The front of a two-wheeled social robot's base needs a smooth white cover that visitors may touch and staff wipe. Ten a year. Heights are from the floor, x from the middle, y rearward.

- It meets the rear cover at y -25 and a cap at 539 mm, which is 367 mm wide and reaches y -160.
- Below, it overlaps a skirt whose top edge is at 200 mm and whose face is at y -156.
- The frame inside reaches x ±200, its screw heads x ±206, and y -145.
- Tyres, 320 mm across, begin at x ±222. Separate wheel covers reach x ±280 and y -173; their top edges rise outward at 31 degrees from 346 mm at x ±218. This cover has to roof them.
- One M4 screw a side, at y -135 and 290 mm, draws it against spacers at x ±209, which lean inward by 3 degrees toward the front. The screw's head sits in a 13 mm post of the wheel cover, whose end presses on this cover from outside.
- It must come off forward once those two screws are out. The wheel covers stay on, each held by a second screw further back.

The cover is a large, open, thin bowl, and ten a year never pay for an injection mould. I form it from ABS over a simple tool and trim it, with a 3 mm wall.

Every wall that runs rearward has 3 degrees of draft, so it leaves the tool and also lies flat on the leaning spacers. The flanks stand at x ±218 where the covers meet, between frame and tyres. Above the wheels they swing out into fenders about 563 mm across, which follow the 31 degree line at least 2 mm above the wheel covers and then slope back to the cap. The draft draws the fenders in toward the front, so they do not roof all of the wheel covers: ahead of y -47 these stand out at the side, by 7.5 mm at y -145, and they end 13 mm ahead of this cover. They have 3 mm tops of their own, so the tyres stay covered there, but the need is missed. Before the tool is made, the fenders must be drawn out to y -175 and to x ±293 where the covers meet, which with the same draft leaves them just over x ±280 at the front. The rear cover's fenders must widen to match; the front between the fenders stays at y -160, to meet the cap.

The front is at y -160, which leaves 12 mm to the frame and 1 mm to the skirt. The lower edge at 190 mm overlaps the skirt by 10 mm. The screw holes are 5.5 mm, so a formed part can sit 0.75 mm off and still go on. Front edges are rounded to 15 mm.

With bare flanks the cover would not slide off forward. They widen to x ±218 at the rear edge, and posts that bear on them at x ±212 catch by about 6 mm a side. So each screw hole has a 13 mm ABS pad bonded to the outside, drilled 5.5 mm, 6.6 mm thick at its middle and with its outer face upright at x ±218.8. The flanks then pass the posts with 0.8 mm to spare, and the pads pass the wheel covers' inner edges, at x ±219.5, with 0.7 mm. I ask the wheel covers' designer to end these posts square at x ±218.8, which makes them 6.6 mm shorter than a bare flank would need.

The model, in CadQuery, which still lacks the drawn-out fenders:

```python
"""Base front cover."""

import math
import cadquery as cq

CLEAR = {2: 2.4, 2.5: 2.9, 3: 3.4, 4: 4.5, 5: 5.5, 6: 6.6, 8: 9}  # clearance holes
SKIN = 3
DRAFT = 3
WAIST_Z, WAIST_T = 561, 6
BASE_FRONT, PARTING_Y = -160, -25
BASE_Z, LEDGE_Z, CAP_Z = 190, WAIST_Z - WAIST_T, 539
FLANK_X, EAVE_Z, EAVE_SLOPE, LEDGE_X, FENDER_SLOPE = 218, 348, 31, 172, 54
BASE_DRAFT, BASE_EDGE = DRAFT, 15
COVER_REACH = 110
COVER_SCREW = (PARTING_Y - COVER_REACH, 290)
COVER_PAD, COVER_PAD_X = (13, 8), 218.8  # diameter and length of the bonded pads, drawn sunk into the skin, and the place of their outer faces


def sin(degrees):
    return math.sin(math.radians(degrees))


def tan(degrees):
    return math.tan(math.radians(degrees))


def block(x, y, z):
    """A box between two x, two y and two z."""
    return cq.Workplane("XY", origin=(min(x), min(y), min(z))).box(
        abs(x[1] - x[0]), abs(y[1] - y[0]), abs(z[1] - z[0]), centered=False
    )


def base_body(inset=0):
    """The front half of the base's skin, or of what lies inset under it."""
    depth = PARTING_Y - BASE_FRONT - inset
    bottom, top = BASE_Z - 35, LEDGE_Z

    # the fenders' slopes and eaves, run on to the middle, make a kite
    low = EAVE_Z - FLANK_X * tan(EAVE_SLOPE)
    high = LEDGE_Z + LEDGE_X * tan(FENDER_SLOPE)
    tip_x = (high - low) / (tan(EAVE_SLOPE) + tan(FENDER_SLOPE))
    tip_z = low + tip_x * tan(EAVE_SLOPE)

    # sliding the drafted walls back along y insets them all alike
    start = cq.Workplane("XZ", origin=(0, PARTING_Y + inset / sin(BASE_DRAFT), 0))
    trunk = start.center(0, 280).rect(2 * FLANK_X, 360).extrude(200, taper=BASE_DRAFT)
    fender = (
        start.polyline([(0, low), (tip_x, tip_z), (0, high), (-tip_x, tip_z)])
        .close()
        .extrude(200, taper=BASE_DRAFT)
    )
    body = trunk.union(fender).intersect(
        block((-400, 400), (PARTING_Y - depth, PARTING_Y), (bottom + inset, top - inset))
    )

    for z, radius in (
        (bottom, 25 - inset),
        (EAVE_Z, 6 + inset),
        (tip_z, 20 - inset),
        (top, 25 - inset),
    ):
        lengthwise = body.edges().filter(
            lambda edge: edge.BoundingBox().ylen > depth - 1 and abs(edge.Center().z - z) < 8
        )
        body = lengthwise.fillet(radius)
    return body.faces("<Y").edges().fillet(BASE_EDGE - inset)


def base_cover():
    cover = (
        base_body()
        .cut(base_body(SKIN))
        .intersect(block((-400, 400), (PARTING_Y - 0.3, -400), (BASE_Z, CAP_Z)))
    )
    y, z = COVER_SCREW
    # pads for the wheel covers' posts, which the flanks pass
    pad = (
        cq.Workplane("YZ", origin=(COVER_PAD_X - COVER_PAD[1], y, z))
        .circle(COVER_PAD[0] / 2)
        .extrude(COVER_PAD[1])
    )
    screws = cq.Workplane("YZ", origin=(0, y, z)).circle(CLEAR[5] / 2).extrude(400, both=True)
    return cover.union(pad).union(pad.mirror("YZ")).cut(screws)


result = base_cover()
```
